A drone carries its satellite receiver and compass in a small oval housing on top of a neck. Design the lower half.
- Datum: centre of the oval in plan, y forward.
- The upper half is an oval of 80 x 146 mm. Three bosses, 5.6 across, reach 1 mm below its rim at (-20, -16), (20, -16) and (0, -46). They take 2.2 x 9.5 tapping screws from below, with heads of 4.2. Boss distances scatter by 0.3 mm.
- The neck's flat top has a lead hole of 7 at (0, 36), and holes for 2.9 tapping screws 9 mm before and behind it.
- The receiver, 28 x 28 x 9 mm and 16 g, lies flat at (0, 5), below the rim.
- No magnetic material in the shell; dew and sun.
- 30 a year.

Nylon doesn't disturb a compass, and at 30 a year sintering in PA12 avoids a mould; paint keeps off the sun. The shell is 1.2 mm thick and 11 deep, so the 9 mm receiver on its floor stays just under the rim.

The housing hangs out behind its neck, so the floor there is thickened to 2.5 mm in a pad round both screws and the lead hole.

Dew runs out by a drain hole of 5 mm through the floor at (0, -25), behind the receiver and clear of the posts. The lead hole alone can't drain the housing: the pad lifts its mouth 1.3 mm above the floor, and water would stand that deep round the receiver.

Three posts of 8.8 mm meet the upper half's bosses. The first recess is round, 5.9 mm, and locates. The second is a slot of 5.9 x 6.7 that points at the first and sets the angle. The third, 6.7 round, only seats. Otherwise the scatter could keep the halves apart.

Screw heads go up 5 mm wells and bear 3 mm below the rim, out of sight, with 2 mm of nylon under the boss.

CAD program (CadQuery, mm):

```python
"""GPS base."""

import cadquery as cq

M3_CLOSE = 3.2
PEG_PLAY = 0.3
SLOT_TRAVEL = 0.8  # between two sintered pieces, one peg locates in a round hole and the second clocks in a slot that points at the first
NECK_PAD = 2.5
NECK_HOLE = 7
NECK_Y = -145
NECK_SCREW_PITCH = 18
PUCK = (80, 146)
PUCK_Y = -181
PUCK_WALL = 1.2
PUCK_DEPTH = 11
PUCK_SEAT = 31
PUCK_SCREWS = ((-20, -16), (20, -16), (0, -46))
LID_BOSS = 5.6
LID_SPIGOT = 1
BASE_BOSS = 8.8
LID_SCREW_CLEAR = 2.8
LID_SCREW_WAY = 5
LID_SCREW_SEAT = 3
DRAIN_D = 5
DRAIN_Y = -25


def puck_half(height, flat, wall=0):
    """A half of the oval GPS housing from its seam to that height, as a solid; with wall, the room inside."""
    radius, rise = PUCK[0] / 2 - wall, abs(height) - wall
    plane = cq.Plane((0, 0, 0), (1, 0, 0), (0, -1 if height > 0 else 1, 0))
    half = (
        cq.Workplane(plane)
        .moveTo(0, 0)
        .lineTo(radius, 0)
        .ellipseArc(radius - flat, rise, 0, 90)
        .lineTo(0, rise)
        .close()
        .revolve(360, (0, 0, 0), (0, 1, 0))
    )
    stretch = cq.Matrix(
        [[1, 0, 0, 0], [0, (PUCK[1] / 2 - wall) / radius, 0, 0], [0, 0, 1, 0]]
    )
    return cq.Workplane(obj=half.val().transformGeometry(stretch))


low, recess = -PUCK_DEPTH, LID_BOSS + PEG_PLAY
locating, clocking, free = PUCK_SCREWS
skin, room = puck_half(low, PUCK_SEAT), puck_half(low, PUCK_SEAT, PUCK_WALL)
floor = cq.Workplane("XY", origin=(0, 0, low))
neck = cq.Workplane("XY", origin=(0, NECK_Y - PUCK_Y, low))

base = (
    skin.cut(room)
    .union(
        floor.workplane(offset=1)
        .pushPoints(PUCK_SCREWS)
        .circle(BASE_BOSS / 2)
        .extrude(-low - 1)
    )
    .cut(floor.pushPoints(PUCK_SCREWS).circle(LID_SCREW_WAY / 2).extrude(-low - LID_SCREW_SEAT))
    .cut(floor.pushPoints(PUCK_SCREWS).circle(LID_SCREW_CLEAR / 2).extrude(-low))
)

# Of the lid's three bosses one locates it, one clocks it in a slot, and the third only seats
base = (
    base.cut(cq.Workplane("XY").center(*locating).circle(recess / 2).extrude(-LID_SPIGOT))
    .cut(
        cq.Workplane("XY")
        .center(*clocking)
        .slot2D(SLOT_TRAVEL + recess, recess)
        .extrude(-LID_SPIGOT)
    )
    .cut(
        cq.Workplane("XY")
        .center(*free)
        .circle((recess + SLOT_TRAVEL) / 2)
        .extrude(-LID_SPIGOT)
    )
)

base = (
    base.union(
        neck.workplane(offset=PUCK_WALL / 2)
        .slot2D(NECK_SCREW_PITCH + 12, 12, 90)
        .extrude(NECK_PAD - PUCK_WALL / 2)
    )
    .cut(neck.circle(NECK_HOLE / 2).extrude(NECK_PAD))
    .cut(
        neck.pushPoints([(0, -NECK_SCREW_PITCH / 2), (0, NECK_SCREW_PITCH / 2)])
        .circle(M3_CLOSE / 2)
        .extrude(NECK_PAD)
    )
)

# Lets dew out of the floor, which lies lower than the mouth of the lead hole
base = base.cut(
    floor.pushPoints([(0, DRAIN_Y)]).circle(DRAIN_D / 2).extrude(2 * PUCK_WALL)
)

result = base
```
